The base carries a small, fast turret and joins it to its machine; 120 are needed a year. Sizes are in mm from the turret axis, with z from the base's underside.

- Side blocks bear under the base and on flats at x = ±84.5, centred on y = 55.5: M5 screws at z 10 and 46, a 4 mm dowel at z 21.
- A bearing plate, 170 across with flats at ±76, lies at z 33. It has M5 screws at (±69.5, ±34.3) and (±34.3, ±69.5), and dowels at (66.8, 27.5) and (-66.8, -27.5).
- A 132 mm motor can passes through from below.
- A kicker stands at z 56 on M3 screws at (±17, 81).
- A valve block on the left flat takes M4 screws at (y, z) = (±17, 5.5) and (-17, 46).
- Switch brackets enter from -y at z 33. One has M4 screws at (63.5, -74) and (71.5, -74), and may take 50 N at x = 121; the other has an M3 through-screw at (-79.5, -47.5).
- An M3 screw holds a socket at (-36, -84.5), z 17.
- The whole turret weighs about 8.5 kg and works indoors.

Nearly every neighbour needs an accurate face, so the base is milled from one block of 6061-T6. A casting would still need all these cuts, and 120 a year would have to pay for its pattern.

The outline is an octagon, 169 across its flats, with two corners filled out for the side blocks. A 133 mm bore clears the motor can by 0.5 all round. The ledge at z 33 takes the bearing plate, and its dowel holes are made in the same set-up.

Above the ledge a 7 mm wall rises to z 56. It stands 1.5 clear of the plate's flats and carries the kicker's screws in its top. It is left out towards -y, where the switch brackets enter.

The octagon's sloping side would miss the bracket's M4 screws. A corner 15 deep is therefore left standing there; it holds their threads and supports the bracket close to its overhanging load. Its inside roots are rounded for the cutter.

The part in CadQuery (millimetres):

```python
"""Base."""

import math
import cadquery as cq

PITCH = {2: 0.4, 2.5: 0.45, 3: 0.5, 4: 0.7, 5: 0.8, 6: 1, 12: 1.5, 16: 1.5, 18: 1.5}
CLEARANCE = {2: 2.4, 2.5: 2.9, 3: 3.4, 4: 4.5, 5: 5.5, 6: 6.6}
POINT = 0.3  # height of a drill's point over its diameter
LEAD = 0.5  # lead-in of seats and spigots
MOUTH = 0.3  # lead-in of reamed holes
GRIP = 0.02
DOWEL = 4
BASE_Z, LEDGE_Z, WALL_Z = 42, 75, 98
BASE_FLAT, BASE_CORNER, BASE_BORE_R = 84.5, 48, 66.5
WALL = 7
PERCH, PERCH_Z = (77.5, -78.5), 60  # a corner left standing under the double bracket
WALL_CORNER = 45
WALL_END_RIGHT, WALL_END_LEFT = 16, -22
SIDE_T = 15
SIDE_SCREW_Z, SIDE_DOWEL_Z = (52, 88), 63
PLATE_BOLT = (69.5, 34.3)
PLATE_PIN = (66.8, 27.5)
MOUNT_SCREW_X = 17
BLOCK_SCREWS = [(-17, 47.5), (17, 47.5), (-17, 88)]
FOOT_SCREWS = [(63.5, -74), (71.5, -74)]
SWITCH_HOLES = 10
SWITCHES = [(-89.5, -57.5), (91, -63.5), (121.2, -63.5)]
HOLD_DOWN = (SWITCHES[0][0] + SWITCH_HOLES, SWITCHES[0][1] + SWITCH_HOLES)  # a long screw draws the left switch and its shelf onto the base
SOCKET_X = -36
SOCKET_Z = 52
SOCKET_SCREW_Z = 7


def four_ways(x, y, z):
    return [(i * x, j * y, z) for i in (1, -1) for j in (1, -1)]


def turned(points):
    """Revolves a half section, given as (radius, z) corners, about the z axis."""
    return cq.Workplane("XZ").polyline(points).close().revolve(360, (0, 0), (0, 1))


def corners_at(body, *points):
    """The upright edges of body nearest to the points."""
    edges = body.edges("|Z").vals()
    return body.newObject([min(edges, key=lambda e: math.hypot(e.Center().x - x, e.Center().y - y)) for x, y in points])


def cutter(*wall):
    """A round hole that goes down from z = 0; wall: its (diameter, depth) corners."""
    points = [(0, 0), *((d / 2, -depth) for d, depth in wall)]
    if wall[-1][0]:
        points.append((0, -wall[-1][1]))
    return turned(points)


def through(d, depth):
    return cutter((d, 0), (d, depth))


def reamed(d, depth):
    return cutter((d + 2 * MOUTH, 0), (d, MOUTH), (d, depth), (0, depth + POINT * d))


def tapped(d, depth):
    core, end = d - PITCH[d], depth + 2 * PITCH[d]
    return cutter((d, 0), (d, depth), (core, depth), (core, end), (0, end + POINT * core))


def tapped_through(d, depth):
    return cutter((d, 0), (d, depth))


def sink(body, hole, places, way=(0, 0, 1)):
    """Cuts that hole into body at each place, on a face that looks along way."""
    for place in places:
        body = body.cut(cq.Workplane(obj=hole.val().moved(cq.Plane(origin=place, normal=way).location)))
    return body


def plate_bolts(z):
    return four_ways(*PLATE_BOLT, z) + four_ways(*PLATE_BOLT[::-1], z)


def plate_dowels(z):
    return four_ways(*PLATE_PIN, z)[::3]


flat, corner, inner, pad = BASE_FLAT, BASE_CORNER, BASE_FLAT - WALL, BASE_CORNER + SIDE_T
ledge = LEDGE_Z - BASE_Z
right = [(corner, -flat), (flat, -corner), (flat, pad), (flat - SIDE_T, pad), (corner, flat)]
roots = [(flat + corner + PERCH[1], PERCH[1]), (PERCH[0], PERCH[0] - flat - corner)]
room = [(flat + 5, WALL_END_RIGHT), (inner, WALL_END_RIGHT), (inner, WALL_CORNER), (WALL_CORNER, inner), (-WALL_CORNER, inner), (-inner, WALL_CORNER),
        (-inner, WALL_END_LEFT), (-flat - 5, WALL_END_LEFT), (-flat - 5, -flat - 5), (flat + 5, -flat - 5)]

base = cq.Workplane("XY").polyline(right + [(-x, y) for x, y in right[::-1]]).close().extrude(WALL_Z - BASE_Z)
base = corners_at(base, (flat - SIDE_T, pad), (SIDE_T - flat, pad), *((i * corner, j * flat) for i in (1, -1) for j in (1, -1)), (flat, -corner), (-flat, -corner)).fillet(10)

perch = (
    cq.Workplane("XY", origin=(0, 0, PERCH_Z - BASE_Z))
    .polyline([(corner + 3, 3 - flat), roots[0], PERCH, roots[1], (flat - 3, -corner - 3), (corner, -corner)])
    .close()
    .extrude(LEDGE_Z - PERCH_Z)
)
perch = corners_at(perch, *roots).fillet(9.2)
perch = corners_at(perch, PERCH).fillet(3)

pocket = cq.Workplane("XY", origin=(0, 0, ledge)).polyline(room).close().extrude(WALL_Z - LEDGE_Z)
pocket = corners_at(pocket, *room[2:6]).fillet(15)

bore = turned([(0, 0), (BASE_BORE_R, 0), (BASE_BORE_R, ledge - 2 * LEAD), (BASE_BORE_R + 2 * LEAD, ledge), (0, ledge)])

base = base.union(perch).cut(pocket).cut(bore)

base = sink(base, tapped(5, 12), plate_bolts(ledge))
base = sink(base, reamed(DOWEL - GRIP, 9), plate_dowels(ledge))
base = sink(base, tapped(4, 8), [(x, y, ledge) for x, y in FOOT_SCREWS])
base = sink(base, through(CLEARANCE[3], ledge), [(*HOLD_DOWN, ledge)])
base = sink(base, tapped(3, 7), [(s * MOUNT_SCREW_X, flat - WALL / 2, WALL_Z - BASE_Z) for s in (1, -1)])
for s in (1, -1):
    base = sink(base, tapped(5, 10), [(s * flat, corner + SIDE_T / 2, z - BASE_Z) for z in SIDE_SCREW_Z], (s, 0, 0))
    base = sink(base, reamed(DOWEL - GRIP, 9), [(s * flat, corner + SIDE_T / 2, SIDE_DOWEL_Z - BASE_Z)], (s, 0, 0))
base = sink(base, tapped(3, 6), [(SOCKET_X, -flat, SOCKET_Z + SOCKET_SCREW_Z - BASE_Z)], (0, -1, 0))
base = sink(base, tapped(4, 8), [(-flat, y, z - BASE_Z) for y, z in BLOCK_SCREWS[:2]], (-1, 0, 0))
base = sink(base, tapped_through(4, WALL), [(-flat, y, z - BASE_Z) for y, z in BLOCK_SCREWS[2:]], (-1, 0, 0))

result = base
```
